Dust must be kept from the front bearing of an aircraft servo's output shaft. The gap to cover lies between the hub, which swings ±50° with the shaft, and the steel nose that holds the bearing.

Take the hub's rear face as zero. From it a boss 12.5 mm in diameter runs 1.5 mm toward the nose. The nose's front face lies at 1.7 mm. It is 25.3 mm across, and the mouth of its bearing seat is 22.6 mm wide. The hub is 25 mm across.

The piece turns with the hub and carries no load. It must not drag on the nose, though a light touch should do no harm. Expect −20 to +70 °C, and 4,000 pieces a year.

A plain ring does the job, turned and parted off acetal rod. Acetal slides on steel without grease, so a chance touch on the nose is harmless, and it is springy enough to hold itself on the hub.

The bore is 12.42 mm, 0.08 mm under the boss, so the ring grips without glue. A 0.3 mm chamfer on the leading side starts it over the boss. If it ever loosens it can't escape, since hub and nose shut it in.

At 1.4 mm thick it leaves 0.3 mm to the nose, a narrow path for dust with no drag. The outside is 24 mm. That overlaps the nose's face by 0.7 mm all round beyond the 22.6 mm seat mouth, and stays inside both hub and nose.

The model, in OpenSCAD:

```openscad
// Dust ring.

$fn = 96;

EDGE = 0.3;
HUB_BOSS_D = 12.5;
DUST_D = 24.0;
DUST_T = 1.4;
DUST_IN_D = HUB_BOSS_D - 0.08;  // also shut in between hub and nose

eps = 0.01;

difference() {
    cylinder(d = DUST_D, h = DUST_T);

    translate([0, 0, -eps])
        cylinder(d = DUST_IN_D, h = DUST_T + 2 * eps);

    // chamfer at the foot of the bore
    translate([0, 0, -eps])
        cylinder(r1 = DUST_IN_D / 2 + EDGE + eps, r2 = DUST_IN_D / 2 - eps, h = EDGE + 2 * eps);
}
```
